We need the first gear of a toy's drive, the one on the motor. Take the motor's front face as zero.

The motor shaft is 1.0 mm across and ends at 2.9 mm. Its last 2.1 mm has a flat 0.3 mm from the axis. A boss round the shaft stands up to 0.6 mm. The mating wheel is acetal: 36 teeth, module 0.4, 20 degree pressure angle, profile shift -0.45. Its axis is 9.0 mm away and its teeth run from 1.0 to 2.6 mm. The reduction must be 4:1. The housing's roof is at 3.8 mm, over a space 5.4 mm across.

The motor turns at up to 12,000 rpm and gives 0.56 mN m when it is held. The gears are greased once and then left alone for the toy's life. Noise matters. We build 100,000 toys a year.

A ratio of 4:1 against 36 teeth means nine teeth. So few teeth would normally be undercut at the root. A profile shift of +0.45 removes nearly all of that, and it matches the wheel's -0.45, so the centres stay at 9.0 mm.

The load is tiny: 0.56 mN m at 1.8 mm radius is 0.3 N. Wear and noise count for more, so the pinion is nylon, which runs quietly against an acetal wheel. Moulding gives the teeth in one step.

It is 2.1 mm long, as long as the shaft's flat, and covers the wheel's teeth with 0.2 to 0.3 mm over at each end. The teeth are 4.7 mm across their tips.

The D-shaped bore is only 0.01 mm tight. The flat carries the torque, so a hard press fit, which could split the thin hub, is not needed. A funnel on the motor's side guides it on. The gate is on the outer face, under the open space.

The part in CadQuery (millimetres):

```python
"""Pinion. Its outer face is on z = 0, 2.9 from the motor's front face, and z points toward the motor."""

import math
import cadquery as cq

PIN_GRIP = 0.01  # interference of the bore on the motor shaft, across the diameter; the shaft's flat drives the pinion
LEAD_IN = 0.3
MODULE = 0.4
PINION_TEETH = 9
SHIFT = 0.45
BACKLASH = 0.04
PINION_ADDENDUM = 0.9
GEAR_STEP = 2.1
MOTOR_SHAFT_D, MOTOR_SHAFT_FLAT = 1.0, 0.3  # the flat lies this far from the axis


def polar(length, angle):
    return (length * math.cos(math.radians(angle)), length * math.sin(math.radians(angle)))


def funnel(z, d, size=LEAD_IN):
    """The lead-in of a bore that begins at height z and runs down."""
    profile = [(0, z), (d / 2 + size, z), (d / 2, z - size), (0, z - size)]
    return cq.Workplane("XZ").polyline(profile).close().revolve(360, (0, 0), (0, 1))


def toothed(teeth, shift, addendum):
    """An involute outline with a tooth on +x."""
    pitch, angle = MODULE * teeth / 2, math.radians(20)
    base, root, tip = pitch * math.cos(angle), pitch + MODULE * (shift - 1.25), pitch + MODULE * (shift + addendum)
    thick = MODULE * (math.pi / 2 + 2 * shift * math.tan(angle)) - BACKLASH

    def half(r):
        roll = math.acos(min(base / r, 1))
        return math.degrees(thick / (2 * pitch) + math.tan(angle) - angle - math.tan(roll) + roll)

    low = max(base, root)
    radii = [low + (tip - low) * f for f in (0, 0.15, 0.5, 1)]
    step, foot = 360 / teeth, half(low)
    outline = cq.Workplane("XY").moveTo(*polar(root, -foot))
    for k in range(teeth):
        mid = k * step
        outline = (
            outline.lineTo(*polar(low, mid - foot))
            .spline([polar(r, mid - half(r)) for r in radii[1:]], includeCurrent=True)
            .threePointArc(polar(tip, mid), polar(tip, mid + half(tip)))
            .spline([polar(r, mid + half(r)) for r in radii[-2::-1]], includeCurrent=True)
            .lineTo(*polar(root, mid + foot))
            .threePointArc(polar(root, mid + step / 2), polar(root, mid + step - foot))
        )
    return outline.close()


bore_d = MOTOR_SHAFT_D - PIN_GRIP
flat_y = math.sqrt((bore_d / 2) ** 2 - MOTOR_SHAFT_FLAT**2)
bore = (
    cq.Workplane("XY")
    .moveTo(MOTOR_SHAFT_FLAT, -flat_y)
    .lineTo(MOTOR_SHAFT_FLAT, flat_y)
    .threePointArc((-bore_d / 2, 0), (MOTOR_SHAFT_FLAT, -flat_y))
    .close()
    .extrude(GEAR_STEP)
)

result = (
    toothed(PINION_TEETH, SHIFT, PINION_ADDENDUM)
    .extrude(GEAR_STEP)
    .cut(bore)
    .cut(funnel(GEAR_STEP, bore_d))
)
```
